Rollers grip a guide bar from both sides to steer a gantry, and those on one side must be adjustable to take out play. This pin carries one of them below a 12 mm plate with a 12 mm reamed hole. The roller has an 8 mm bore, is 11 wide and 24 across, and starts 19 below the plate. It must move by 0.75 either way and then be locked from above, where an M6 screw reaches in through a 5 mm wall lying on the plate. When the tool carriage hits its end buffer, the roller sees about 1,600 N sideways. Glass dust is always present. 80 are needed a year.

Turning the pin in its hole has to shift the roller, so the 12 mm spigot is offset by 0.75 from the rest. The body is 20 across, with two flats 17 apart over its whole length. A spanner therefore turns and holds it wherever there is room.

The spigot is 11.5 long, half a millimetre short of the plate. The M6 screw thus pulls the body's face tight against the plate, and that joint resists the bending. An M5 thread in the other end keeps the roller on, and the journal is 0.3 shorter than the roller so that its washer clamps the ring.

The weakest section is the journal's root. There 1,600 × 5.5 / 46 mm³ gives 190 MPa, only just under the yield of soft 303. I accept that for a rare crash. Stainless steel needs no plating, which would spoil the fits.

CAD program (build123d, mm):

```python
"""Roller eccentric, drawn upside down: z = 0 is the plate's underside, the roller's end points up and the spigot down.
The z axis is the roller's."""

from functools import cache
from build123d import *

DOWN = (0, 0, -1)
UP = (0, 0, 1)
PITCH = {3: 0.5, 4: 0.7, 5: 0.8, 6: 1, 8: 1.25, 16: 2}
TAP_DRILL = {3: 2.5, 4: 3.3, 5: 4.2, 6: 5, 8: 6.8, 16: 14}
LEAD_IN = 0.5
SLIP = 0.02
SOLE_T = 12
ROLLER_W = 11
ROLLER_BORE = 8
ROLLER_STAND = 19
BUSH_D, BUSH_FLATS, ECCENTRIC = 20, 17, 0.75
SMALL_SPIGOT = 12
SPIGOT_THREAD = 12
JOURNAL_THREAD = 10
HANGING = (Align.CENTER, Align.CENTER, Align.MAX)


def facing(way, *points):
    """Places at the points, with their z axis out of the face."""
    return [Location(Plane(point, z_dir=way)) for point in points]


def bore(places, d, depth):
    with Locations(*places):
        Cylinder(d / 2, depth, align=HANGING, mode=Mode.SUBTRACT)


def blind_thread(places, d, depth):
    bore(places, d, depth)
    bore(places, TAP_DRILL[d], depth + 3 * PITCH[d])


def block(x, y, z, mode=Mode.ADD):
    with Locations((x[0], y[0], z[0])):
        Box(x[1] - x[0], y[1] - y[0], z[1] - z[0], align=Align.MIN, mode=mode)


def turned(profile, mode=Mode.ADD):
    """Revolves (diameter, z) corners about Z; a third number chamfers that corner."""
    with BuildSketch(Plane.XZ) as sketch:
        with BuildLine():
            Polyline([(p[0] / 2, p[1]) for p in profile], close=True)
        make_face()
        for d, z, size in (p for p in profile if len(p) == 3):
            chamfer(sketch.vertices().sort_by_distance((d / 2, z, 0))[0], size)
    revolve(sketch.sketch, Axis.Z, mode=mode)


def bush(spigot, plate, stand, journal, width, offset=0):
    """Stands a roller off its plate. The spigot takes the load, and is locked by a screw from the plate's open side;
    an eccentric one is turned and held by its flats."""
    end, tail, shoulder = stand + width - 0.3, 0.5 - plate, journal + 4
    with BuildPart() as p:
        turned([(0, 0), (BUSH_D, 0), (BUSH_D, stand - 1), (shoulder, stand), (journal - SLIP, stand), (journal - SLIP, end, 0.3), (0, end)])
        with Locations((offset, 0, 0)):
            Cylinder((spigot - SLIP) / 2, -tail, align=HANGING)
        chamfer(p.edges().sort_by(Axis.Z)[0], LEAD_IN)
        blind_thread(facing(DOWN, (offset, 0, tail)), 6, SPIGOT_THREAD)
        blind_thread(facing(UP, (0, 0, end)), 5, JOURNAL_THREAD)
        if offset:
            for y in ((BUSH_FLATS / 2, BUSH_D), (-BUSH_D, -BUSH_FLATS / 2)):
                block((-BUSH_D, BUSH_D), y, (0, stand), Mode.SUBTRACT)
    return p.part


@cache
def make_roller_eccentric():
    return bush(SMALL_SPIGOT, SOLE_T, ROLLER_STAND, ROLLER_BORE, ROLLER_W, ECCENTRIC)


result = make_roller_eccentric()
```
